- Links a servo arm to a control horn on an airplane's tail. The same piece serves elevator and rudder: 6,000 a year.
- Datum: centre of the hole in the servo arm, at the arm's mid-thickness.
- The arm is 1.5 mm thick, its hole 1.2 mm across. The rod must hook in without a separate clip and turn freely there.
- At the far end the rod passes through a clamp 5 mm across with a 1.06 mm bore, where its length is set.
- Clamp centre: about 41 mm from the datum at the elevator and 46 mm at the rudder. It lies 2.2 mm and 0.7 mm further out than the arm.
- Load: 12.3 N push or pull with the servo stalled (0.16 N m on a 13 mm arm).
- Outdoors, damp grass.

A Z-bend hooks into the arm and can't fall out, so the rod is one piece of 1 mm stainless spring wire, bent twice.

Over 46 mm the wire buckles at π² × 190,000 × 0.049 / 46² = 43 N, three and a half times the stalled servo's push. The long leg runs 2.2 mm to one side of the pin's centre, which bends the wire with 27 N mm, about 280 MPa. Spring steel stands that.

The cross leg is 4.4 mm between centrelines. With bends of 1.2 mm radius, 2 mm of it stays straight, enough for the 1.5 mm arm. The short end is 4.2 mm long.

The long leg reaches 53 mm. At the rudder that leaves about 4 mm showing beyond the clamp, and at the elevator about 10 mm. One length therefore does for both, and the clamp takes up the difference. At the rudder the play in the hole lets the rod lean slightly.

The part in FreeCAD (millimetres):

```python
"""Tail rod."""

import math
import FreeCAD as App
import Part
from FreeCAD import Vector

ROD_D, ROD_BEND_R, ROD_JOG, ROD_TIP = 1.0, 1.2, 2.2, 4.2
ROD_END = 53  # longest tail linkage reach plus 7 of tail, rounded

# middle of each bend, measured in from its corner
bend_mid = ROD_BEND_R * (1 - math.sqrt(0.5))

start = Vector(-ROD_TIP, -ROD_JOG, 0)
bend1_start = Vector(-ROD_BEND_R, -ROD_JOG, 0)
bend1_end = Vector(0, -ROD_JOG + ROD_BEND_R, 0)
bend2_start = Vector(0, ROD_JOG - ROD_BEND_R, 0)
bend2_end = Vector(ROD_BEND_R, ROD_JOG, 0)
end = Vector(ROD_END, ROD_JOG, 0)

path = Part.Wire([
    Part.LineSegment(start, bend1_start).toShape(),
    Part.Arc(bend1_start, Vector(-bend_mid, -ROD_JOG + bend_mid, 0), bend1_end).toShape(),
    Part.LineSegment(bend1_end, bend2_start).toShape(),
    Part.Arc(bend2_start, Vector(bend_mid, ROD_JOG - bend_mid, 0), bend2_end).toShape(),
    Part.LineSegment(bend2_end, end).toShape(),
])
profile = Part.Wire([Part.Circle(start, Vector(1, 0, 0), ROD_D / 2).toShape()])
rod = path.makePipeShell([profile], True, False)

result = rod
Part.show(result)
```
